Lower half of a drone's slide-in battery case, split at z 21; 100,000 a year. In mm: x from the middle line, y rearward, z from the floor.

- Bay: floor z 14.4, sides x ±18.55, tail end y 57.9. The floor has two openings, 32 wide and 26 long, with their middles at y 10.5 and 39; the case closes them, and its underside is the drone's outer skin there. Stop ribs meet the case at y -5, x ±16.5. A hand pulls the case out by its rear.
- Cell: 34 x 51.5 x 10, y 4.3 to 55.8. Its first 4.5 is a protection board, 3.6 thick at mid-height; the shoulder behind has 1 of foam. Leave 0.5 free all round.
- Upper half: posts 3.2 across at (±13.5, 0.5) down to z 18.9 and at (±7.7, 66.5) down to 19.7, for 1.4 x 5 screws from below. Its finger pads, at x ±18.7 behind y 63, move 3 inward.
- Charge board: 0.8 thick, underside z 18.9, on the rear posts; micro-USB at the tail.
- Battery connector: 11 x 5 at the front, centred on z 21, and 5 long from y -5. Its flange is 13.4 wide, at y -4.1 to -2.9.
- Landing: 0.2 J.

The bay and cell leave little between them: 37.1 mm for a 34 mm cell. With side walls of 0.8 mm the tray is 36.8 mm wide, slides with 0.15 mm a side, and keeps 0.5 mm round the cell. The floor is 0.75 mm. Chamfers on the front corners lead it into the bay.

In a landing the cell must not push on its protection board. One low wall passes under that board and faces the foam on the shoulder; another stands 0.5 mm behind the cell.

The front bosses have 3.35 mm sockets that take the upper half's posts and line the halves up. The rear bosses carry the charge board. Screw heads are sunk to z 17.9, so nothing drags on the bay's floor.

Behind the bay the case narrows to a grip 29 mm wide that runs to y 70, clear of the moving pads. It is moulded in PP, which slides well and is tough in thin walls.

The part in build123d (millimetres):

```python
"""Battery tray."""

from math import radians, tan
from build123d import *

WALL = 0.9
DRAFT = 1
PLAY = 0.15  # across the sockets that take the upper half's posts
FAR = 130  # beyond every piece
SIDES = (1, -1)
SMALL_CLEAR = 1.6
SMALL_SINK = 3
SMALL_BOSS = 3.2
BELLY = 13.5
FLOOR = BELLY + WALL
CELL_LONG = 51.5
CELL_THICK = 10
CELL_TAB = 4.5
CELL_END = 55.8
CELL_ROOM, CELL_PAD, END_PAD = 0.5, (26, 36, 1.3), (28, 1, 2.4)  # free round the cell; the foam that it swells into, as fitted; the strips on its shoulder
CELL_WALL_HALF = 15  # the walls before and behind it
CASE_HALF, CASE_FRONT, CASE_LOW, CASE_SEAM, CASE_WALL = 18.4, -5, FLOOR, 21, 0.75
CASE_HIGH = CASE_LOW + 2 * CASE_WALL + CELL_THICK + CELL_PAD[2]  # the top of the upper half
CASE_SIDE = 0.8  # the upright walls, which take the push on the shell's stops
CASE_NOSE, CASE_SHOULDER = (1.3, 4), (57, 59.5)  # the lead-in at its front corners; where it narrows to the grip
GRIP_HALF, GRIP_END, GRIP_FALL = 14.5, 70, 17  # the grip holds the charger, and stays clear of the finger pads; its top falls by this angle
CASE_SCREW_AT, CASE_SCREW_Z = (13.5, 0.5), 17.9
PLUG_WIDE = 11
PLUG_HIGH = 5
PLUG_LONG = 5
CHARGER_Y = 63.4
CHARGER_Z = 18.9
CHARGER_HOLES = [(side * 7.7, 3.1) for side in SIDES]
USB_MOUTH = (8.4, 3.4)


def slope(angle):
    return tan(radians(angle))


def outline(points, inset=0):
    anticlockwise = sum(a[0] * b[1] - a[1] * b[0] for a, b in zip(points, [*points[1:], points[0]])) > 0
    with BuildSketch() as sketch:
        with BuildLine():
            Polyline(*(points if anticlockwise else points[::-1]), close=True)
        make_face()
        if inset:
            offset(amount=-inset, kind=Kind.INTERSECTION)
    return sketch.sketch


def disc(d, at=(0, 0)):
    with BuildSketch() as sketch:
        with Locations(at):
            Circle(d / 2)
    return sketch.sketch


def patch(x0, x1, y0, y1):
    return outline([(x0, y0), (x1, y0), (x1, y1), (x0, y1)])


def drafted(sketch, start, end, angle=DRAFT):
    """The sketch, true to size at height start, narrowing by angle toward height end."""
    with BuildPart() as solid:
        for face in sketch.faces():
            extrude(face if face.normal_at().Z > 0 else -face, amount=abs(end - start), taper=angle)
    return Pos(0, 0, start) * (solid.part if end > start else solid.part.mirror(Plane.XY))


def drafted_y(sketch, start, end, angle=DRAFT):
    """The same along Y, for a sketch in x and z."""
    return Rot(90, 0, 0) * drafted(sketch, -start, -end, angle)


def post(at, d, root, tip, angle=DRAFT):
    """A round boss that measures d at its tip."""
    return drafted(disc(d + 2 * abs(tip - root) * slope(angle), at), root, tip, angle)


def rib(x0, x1, y0, y1, root, tip):
    """A rib or block that has these sizes at its tip."""
    grow = abs(tip - root) * slope(DRAFT * 0.6)
    (x0, x1), (y0, y1) = sorted((x0, x1)), sorted((y0, y1))
    return drafted(patch(x0 - grow, x1 + grow, y0 - grow, y1 + grow), root, tip, DRAFT * 0.6)


def hole(at, d, start, end):
    return drafted(disc(d, at), start, end, 0)


def cut(*tools):
    add(list(tools), mode=Mode.SUBTRACT)


def clipped(bound, *features):
    """Bosses and ribs, ended inside the wall that they stand on."""
    with BuildPart() as solid:
        add(list(features))
        add(bound, mode=Mode.INTERSECT)
    return solid.part


NOSE_CASE_SCREWS = [(side * CASE_SCREW_AT[0], CASE_SCREW_AT[1]) for side in SIDES]
GRIP_SCREWS = [(x, CHARGER_Y + y) for x, y in CHARGER_HOLES]
CELL_Z = CASE_LOW + CASE_WALL
CELL_SHOULDER = CELL_END - CELL_LONG + CELL_TAB


def grip_top(inset=0):
    """The plane of the grip's falling top."""
    return Plane((0, CASE_SHOULDER[1] + 1, CASE_HIGH), z_dir=(0, slope(GRIP_FALL), 1)).offset(-inset)


def case_body(end, inset=0):
    way, (cut_x, cut_y), (wide_to, narrow_from) = 1 if end > CASE_SEAM else -1, CASE_NOSE, CASE_SHOULDER
    half = [(CASE_HALF - cut_x, CASE_FRONT), (CASE_HALF, CASE_FRONT + cut_y), (CASE_HALF, wide_to), (GRIP_HALF, narrow_from), (GRIP_HALF, GRIP_END)]
    with BuildPart() as body:
        add(drafted(outline([*half, *[(-x, y) for x, y in reversed(half)]], inset * CASE_SIDE / CASE_WALL), CASE_SEAM, end - way * inset))
        split(bisect_by=grip_top(inset), keep=Keep.BOTTOM)
        rim = [edge for face in body.faces() if abs(face.normal_at().Z) < 0.1 for edge in face.edges() if way * (edge.center().Z - CASE_SEAM) > 3.5]
        fillet(rim, 1.1 - inset)
    return body.part


def case_mouths():
    """The openings in the seam, for the blade socket and the charging socket."""
    (wide, high), half = USB_MOUTH, PLUG_WIDE / 2 + 0.05
    return [drafted_y(patch(-half, half, CASE_SEAM - PLUG_HIGH / 2, CASE_SEAM + PLUG_HIGH / 2), -FAR, CASE_FRONT + 2, 0),
            drafted_y(patch(-wide / 2, wide / 2, CASE_SEAM - high / 2, CASE_SEAM + high / 2), GRIP_END - 2, FAR, 0)]


def case_half(end):
    way, back, wall = 1 if end > CASE_SEAM else -1, CASE_FRONT + PLUG_LONG, CELL_SHOULDER - END_PAD[1] - CELL_ROOM
    root = end - way * CASE_WALL / 2
    with BuildPart() as half:
        add(case_body(end))
        cut(case_body(end, CASE_WALL), *case_mouths())
        for side in SIDES:  # ribs behind the socket's flange
            add(rib(side * (PLUG_WIDE / 2 + 0.1), side * (PLUG_WIDE / 2 + 0.1 + CASE_SIDE), CASE_FRONT + CASE_SIDE + 1.45, back, root, CASE_SEAM))
        # a wall right across the cell's padded shoulder, on this side of its protection board
        add(rib(-CELL_WALL_HALF, CELL_WALL_HALF, wall - CASE_WALL, wall, root, CELL_Z + CELL_THICK / 2 + way * (CELL_THICK / 2 - END_PAD[2] - 0.3)))
    return half.part


def case_screw_wells():
    return [post(at, SMALL_SINK, CASE_LOW - 0.5, CASE_SCREW_Z) for at in NOSE_CASE_SCREWS + GRIP_SCREWS]


low, boss = CASE_LOW + CASE_WALL / 2, SMALL_SINK + 2 * CASE_SIDE + 0.2
with BuildPart() as tray:
    add(case_half(CASE_LOW))
    add([post(at, boss, low, CASE_SEAM) for at in NOSE_CASE_SCREWS])
    cut(*[post(at, SMALL_BOSS + PLAY, CASE_SEAM, CHARGER_Z) for at in NOSE_CASE_SCREWS])  # sockets that line the halves up
    for x, y in GRIP_SCREWS:  # posts for the charge board, run into the grip's end wall
        add(clipped(case_body(CASE_LOW, CASE_WALL / 2), post((x, y), boss, low, CHARGER_Z), rib(x - boss / 2 + 0.3, x + boss / 2 - 0.3, y, GRIP_END, CASE_LOW, CHARGER_Z)))
    add(rib(-CELL_WALL_HALF, CELL_WALL_HALF, CELL_END + CELL_ROOM, CELL_END + CELL_ROOM + CASE_WALL, low, CASE_SEAM))  # the wall behind the cell
    cut(*case_screw_wells(), *[hole(at, SMALL_CLEAR, CASE_SCREW_Z, CHARGER_Z) for at in NOSE_CASE_SCREWS + GRIP_SCREWS])

result = tray.part
```
